- The upper body of a toy robot turns 60 degrees each way on this part, which also hides the leg wires behind the waist.
- Datum: waist axis, heights from the floor, y to the rear.
- Pelvis tray below: rib tops at z 66 in front. From y 7.7 rearward there is a recess with its ledge at 64.7, reaching x ±28.3 and y 21.2.
- Two 4 mm posts of the tray rise at x ±9.5 to z 68.5.
- Torso floor: z 66.2 to 68.2, with a 28.3 mm bore.
- A flange 32.6 mm across is screwed onto the posts at z 68.5. Its locating rim, 24.4 mm across, reaches 1.2 mm down.
- Twelve thin wires rise inside, near y 9.4.
- Loads: 2.2 N of upper body, and 70 N sideways from a child.
- 50,000 a year.

The bearing has to be hollow for posts and wires, so I make it a ring, 28 mm outside and 24.8 inside, which leaves 0.15 mm of running play in the torso. It ends at z 68.5, level with the posts, so the flange above holds it down and it needs no screws of its own. A 70 N side push on the 2 mm torso floor gives 70 / (28 × 2) = 1.3 MPa, which suits greased ABS.

In front the ring stands directly on the tray's ribs at z 66. Only behind y 7.8 does it grow a plate, 1.3 mm thick, that drops into the recess with 0.1 mm of play. That covers the wires and also stops the ring from turning with the torso.

It is one injection moulding. The core forms the bore with 0.6 degrees of draft, and the parting steps up under the front of the ring. The gate sits on a 0.5 mm flat at the plate's rear edge, clear of the recess wall.

The model, in CadQuery:

```python
"""Pelvis lid. The waist's journal, which stands on the pelvis's ribs, and a plate over the leads."""

import math
import cadquery as cq

DRAFT = 0.6
FIT = 0.1
FAR = 60
GATE_STUB = 0.5  # what is left of a gate; in a close seat it stands on a flat or in a pocket as deep
LONG = 8
PELVIS_Z, PELVIS_TOP, PELVIS_WALL = 61.7, 66, 1.3
PELVIS_SIDE, PELVIS_FRONT, PELVIS_BACK = 29.6, 21.2, 22.5  # the skin's reaches at the top
PELVIS_FLARE = 0.2 / (PELVIS_TOP - PELVIS_Z)  # growth of each reach per mm of height
PELVIS_FULL = 4.6
LID_Y = 7.8  # the lid's plate covers the leads only
JOURNAL_R = 14
JOURNAL_BORE = 12.4
JOURNAL_TOP = 68.5
LID_Z = PELVIS_TOP - PELVIS_WALL


def slope(degrees):
    return math.tan(math.radians(degrees))


def rim(inset, turn):
    """A point of the pelvis's top section, inset from the skin; turn runs from the front (0) by +x (90)."""
    u, v = math.sin(math.radians(turn)), -math.cos(math.radians(turn))
    size = (abs(u) ** PELVIS_FULL + abs(v) ** PELVIS_FULL) ** (1 / PELVIS_FULL)
    inward = inset / math.hypot(1, PELVIS_FLARE)
    reach = PELVIS_BACK if v > 0 else PELVIS_FRONT
    return u / size * (PELVIS_SIDE - inward), v / size * (reach - inward)


points = [rim(PELVIS_WALL + FIT, 180 + 360 * k / 32) for k in range(32)]
plate = (
    cq.Workplane("XY", origin=(0, 0, LID_Z))
    .spline(points, periodic=True, parameters=list(range(33)), makeWire=True)
    .extrude(PELVIS_WALL)
)

journal = (
    cq.Workplane("XY", origin=(0, 0, LID_Z))
    .circle(JOURNAL_R)
    .extrude(JOURNAL_TOP - LID_Z)
    .faces(">Z")
    .edges()
    .chamfer(0.3)
)

bore = cq.Solid.makeCone(
    JOURNAL_BORE,
    JOURNAL_BORE + LONG * slope(DRAFT),
    LONG,
    cq.Vector(0, 0, JOURNAL_TOP),
    cq.Vector(0, 0, -1),
)

front = cq.Workplane("XY", origin=(-FAR, -FAR, PELVIS_Z)).box(
    2 * FAR, FAR + LID_Y, PELVIS_TOP - PELVIS_Z, centered=False
)

lid = plate.union(journal).cut(cq.Workplane(obj=bore)).cut(front)

# the flat for a gate, at the back
gate_y = lid.val().BoundingBox().ymax - GATE_STUB
gate_flat = cq.Workplane("XY", origin=(0, gate_y, LID_Z)).box(
    2 * FAR, FAR, 2 * FAR, centered=(True, False, True)
)

result = lid.cut(gate_flat)
```
